A shut-off valve in an extruder's nozzle is turned from outside the guard. This part turns the valve's spindle when a link pushes it.

- Spindle end: a square of 6.8, its corners rounded to Ø9, 2.8 long above a Ø10 shoulder, with an M4 thread in its end for a screw and a Ø9 washer. With the valve open, two flats lie parallel to the extruder's axis.
- Link pivot: 20 from the spindle's axis. With the valve open it stands 45° down and back toward the drive. The pivot is a Ø5 shoulder screw with an M4 thread 8 long, entering from the spindle's side and locked by a nut 4 high.
- Link eye: Ø10 and 4 thick, its middle 2.5 from the lever's face. The link runs nearly parallel to the extruder's axis.
- Motion 90°; 2.2 N m to break away, about 10 N m if the servo stalls.
- Warm from the spindle, near molten plastic.
- 150 per year.

A flat lever is enough, so it is laser-cut from 3 mm stainless 304, which needs no coating near heat and plastic. The cut includes the square hole, 7 across with 0.5 corners, so angle and arm come from one operation. Only the pivot's M4 thread is drilled and tapped.

At 3 mm the plate stands 0.2 above the spindle's square. The end screw therefore clamps the lever to the shoulder. Only friction holds it within the 0.1 of play at each flat, so a hard push can slip it by about 2° either way before the flats drive. The valve is shut from 60° on, so this does no harm.

The outline tapers from radius 8 round the square to radius 5 round the pivot, matching the link's eye. The arm leaves over a corner of the square, where the section is 16 wide less 9.5 of hole. With a stalled servo, 10 N m bends it to about 100 MPa in the plate's plane. The arm itself bears more: the link pushes with about 700 N at 45° to it and 4 mm from the plate's middle, which also bends it sideways by 2 N m and twists it by as much. Together that makes about 195 MPa beside the pivot, where the arm is 11 wide. 304 yields at about 210, so the lever survives a jam, but with next to nothing to spare.

The pivot screw's thread passes through and leaves 5 mm for the lock nut.

The model, in build123d:

```python
"""Valve lever."""

from dataclasses import dataclass
from math import acos, atan2, cos, degrees, hypot, radians, sin
from build123d import *

def polar(radius, angle, centre=(0, 0)):
    return centre[0] + radius * cos(radians(angle)), centre[1] + radius * sin(radians(angle))


@dataclass(frozen=True)
class Holes:
    """Like holes in one face, which looks along out. A tapped hole is drawn at its major diameter."""

    name: str
    out: tuple
    mouths: list
    d: float
    depth: float
    pitch: float = 0  # tapped
    drilled: float = 0  # how deep the drill goes before a tap or reamer
    reamed: bool = False
    flat: bool = False  # flat-bottomed
    sink: float = 0  # diameter of a 90 degree countersink

    @property
    def core(self):
        return round(self.d - self.pitch - 0.2 * self.reamed + 0.001, 1)


PZ = (0, 0, 1)
PITCH = {3: 0.5, 4: 0.7, 5: 0.8, 6: 1.0}  # ISO metric coarse


def tapped(name, out, mouths, d, depth, drilled=None, flat=False):
    return Holes(name, out, mouths, d, depth, PITCH[d], drilled or depth + 2 * PITCH[d], flat=flat)


MODULE = 1
IDLER_TEETH = 36
GEAR_TEETH = 76
COUNTER_ANGLE = -34
COUNTER = polar(MODULE * (GEAR_TEETH + IDLER_TEETH) / 2, COUNTER_ANGLE)
LEVER_T = 3
LEVER_R = 20
LEVER_ANGLE = -135
SQUARE = 7
CRANK = polar(LEVER_R, LEVER_ANGLE)
LINK_EYE = 10
PIVOT_THREAD = 4
LEVER_TAP = tapped("pivot screw", PZ, [(*CRANK, LEVER_T)], PIVOT_THREAD, LEVER_T, LEVER_T)
HANG = (Align.CENTER, Align.CENTER, Align.MAX)


def drill(*groups):
    for holes in groups:
        with Locations(*[Plane(mouth, z_dir=holes.out) for mouth in holes.mouths]):
            Cylinder(holes.d / 2, holes.depth, align=HANG, mode=Mode.SUBTRACT)
            if holes.drilled > holes.depth:
                Cylinder(holes.core / 2, holes.drilled, align=HANG, mode=Mode.SUBTRACT)
            if holes.sink:
                Cone(holes.d / 2, holes.sink / 2, (holes.sink - holes.d) / 2, align=HANG, mode=Mode.SUBTRACT)


def teardrop(big, small, centre=(0, 0), other=COUNTER):
    angle = degrees(atan2(other[1] - centre[1], other[0] - centre[0]))
    spread = degrees(acos((big - small) / hypot(other[0] - centre[0], other[1] - centre[1])))
    with BuildSketch() as outline:
        with BuildLine():
            ThreePointArc(*[polar(big, angle + turn, centre) for turn in (spread, 180, -spread)])
            ThreePointArc(*[polar(small, angle + turn, other) for turn in (-spread, 0, spread)])
            for turn in (spread, -spread):
                Line(polar(big, angle + turn, centre), polar(small, angle + turn, other))
        make_face()
    return outline.sketch


with BuildPart() as lever:
    extrude(teardrop(SQUARE + 1, LINK_EYE / 2, (0, 0), CRANK), LEVER_T, dir=PZ)
    with BuildSketch():
        RectangleRounded(SQUARE, SQUARE, 0.5)
    extrude(amount=LEVER_T, mode=Mode.SUBTRACT)
    drill(LEVER_TAP)

result = lever.part
```
